A laboratory centrifuge carries its upright motor on rubber isolators. The part wanted here joins the two and also holds a vibration sensor. Datum: the motor's axis, with 0° to the machine's right.

- Motor above: flat underside 100 mm across, four M5 threads on a 38 mm radius at 45°, 135°, 225° and 315°.
- Isolators below: three, 20 mm across, M6 threads on a 57 mm radius at 30°, 150° and 270°.
- Sensor on top: foot 12 x 30 mm, its middle at 61 mm radius and -30°, long side tangential; M3 holes 11 mm to each side of the middle.
- Load: about 7 kg of motor, rotor, rotor lid and tubes; 0.35 N m of torque.
- Free radius: 85 mm.
- Dry indoor air, 1,500 pieces yearly.

Everything bolts to two parallel faces, so a flat disc does the job. I cut it by laser from 4 mm S235 and zinc plate it; there is nothing to bend or machine.

The sensor sets the diameter. The outer corners of its foot lie at √(67² + 15²) = 68.7 mm, so a 72 mm radius supports it fully with about 3 mm to spare. The isolators, which reach 67 mm, are covered too.

Each isolator carries about 23 N, 19 mm outside the motor's screw circle. On a strip only 20 mm wide that gives 6 x 23 x 19 / (20 x 4²) = 8 MPa, so static strength is ample.

The holes are 6.6 mm for the isolators, 5.5 mm for the motor and 3.4 mm for the sensor. A 48 mm opening in the middle leaves 11 mm of metal inside the motor screws.

The part in FreeCAD (millimetres):

```python
"""Motor plate."""

import math

import FreeCAD as App
import Part
from FreeCAD import Vector

SIDES = (-1, 1)
CLEAR = {3: 3.4, 4: 4.5, 5: 5.5, 6: 6.6}
PLATE_R = 72
PLATE_T = 4


def polar(radius, count, start):
    angles = [math.radians(start + i * 360 / count) for i in range(count)]
    return [Vector(radius * math.cos(a), radius * math.sin(a), 0) for a in angles]


MOUNTS = polar(57, 3, 30)  # soft and close together: the critical speeds lie near 320 and 1500 rpm
MOTOR_SCREWS = polar(38, 4, 45)
SHAKE, SHAKE_HOLES = App.Rotation(Vector(0, 0, 1), -30), [Vector(61, s * 11, 0) for s in SIDES]  # the accelerometer feels imbalance at every speed


def holes(radius, points):
    return [Part.makeCylinder(radius, PLATE_T + 2, p + Vector(0, 0, -1)) for p in points]


plate = Part.makeCylinder(PLATE_R, PLATE_T)
plate = plate.cut(
    holes(24, [Vector(0, 0, 0)])
    + holes(CLEAR[6] / 2, MOUNTS)
    + holes(CLEAR[5] / 2, MOTOR_SCREWS)
    + holes(CLEAR[3] / 2, [SHAKE.multVec(p) for p in SHAKE_HOLES])
)

result = plate
Part.show(result)
```
